- Contact under a floor robot through which its battery is charged on a dock: 19 V, 0.6 A.
- Dock: a sprung pin presses upward against it and may land up to 6 mm off centre in any direction. It meets a face 9 to 11 mm above the floor, and scrapes over it at each docking.
- Robot's floor: plastic, 2.5 thick, underside 10 above the room's floor. It may be pierced where this part needs it.
- Inside, a lead ends in a push-on receptacle for a 2.8 x 0.5 blade, pushed on from above.
- A runner stands under the robot's floor, its near face 12.4 from the pad's centre on the inboard side.
- The pull of the receptacle must not loosen the part.
- Damp floors and wiping water.
- Two in each robot, 200,000 a year.

Contact face, fixing and terminal can all come from one strip of 0.5 sheet, which is also the thickness the receptacle wants. Stamping makes it in one tool. DC01 folds easily, and nickel plating protects it from damp and keeps the contact good.

The face is 15 wide and 16.4 long, 19 over its bent ends, so a pin 6 off centre still lands on it. It lies against the robot's underside, with its lower side 9.5 above the floor. 

Two tabs go up through slits and are folded over the 2.5 floor: one 6 wide at one end, one 3 wide at the other. No screw or glue is needed.

Beside the narrow tab a blade 2.8 wide stays upright and reaches 7.5 above the inside of the floor. When the lead is unplugged, the pull is upward and draws the plate against the floor's underside, so it cannot loosen the part. The push when the lead is plugged on goes the other way, into the folded tabs; the pad is held up from below meanwhile.

The model, in OpenSCAD:

```openscad
/* Dock pad. Two tabs go up through the floor and are folded over it. Beside the inner one a blade stays upright for the lead's receptacle.
z = 0 is the underside of the robot's floor, 10 above the room's floor; +x points inboard, to the inner tab. */

$fn = 96;

WALL = 2.5;
PAD_L = 19;
PAD_PLATE = 16.4;
PAD_W = 15;
PAD_T = 0.5;
// across the pad: the outer and the inner tab, and a 2.8 x 0.5 blade to DIN 46244
PAD_TABS = [[-3, 3], [-4, -1]];
PAD_BLADE = [1.2, 4];
PAD_BLADE_Z = 10;
PAD_FOLD = 2.5;
PAD_TAB_Z = WALL + PAD_FOLD + PAD_T * (PI * 0.69 - 1);  // a tab's height before it is folded

folded = true;

t = PAD_T;
half = PAD_L / 2;
fold = PAD_FOLD;
bend_x = half - 2 * t;  // the centre of the bends

function arc(centre, r, from, to, steps = $fn / 4) =
    [for (i = [0 : steps]) let (a = from + (to - from) * i / steps) centre + r * [cos(a), sin(a)]];

module centred(size, r) {
    offset(r = r) square([size[0] - 2 * r, size[1] - 2 * r], center = true);
}

module upright(top) {
    polygon(concat(
        [[0, -t]],
        arc([bend_x, t], 2 * t, -90, 0),
        [[half, top], [half - t, top]],
        arc([bend_x, t], t, 0, -90),
        [[0, 0]]
    ));
}

module tab() {
    if (folded)
        polygon(concat(
            [[0, -t]],
            arc([bend_x, t], 2 * t, -90, 0),
            arc([bend_x, WALL - t], 2 * t, 0, 90),
            [[bend_x - fold, WALL + t], [bend_x - fold, WALL]],
            arc([bend_x, WALL - t], t, 90, 0),
            arc([bend_x, t], t, 0, -90),
            [[0, 0]]
        ));
    else
        upright(PAD_TAB_Z);
}

// A section in x and z, carried along y from y[0] to y[1].
module along_y(y) {
    translate([0, y[1], 0]) rotate([90, 0, 0]) linear_extrude(y[1] - y[0]) children();
}

union() {
    translate([0, 0, -t]) linear_extrude(t) centred([PAD_PLATE, PAD_W], 1);
    along_y(PAD_TABS[0]) mirror([1, 0]) tab();
    along_y(PAD_TABS[1]) tab();
    along_y(PAD_BLADE) upright(PAD_BLADE_Z);
}
```
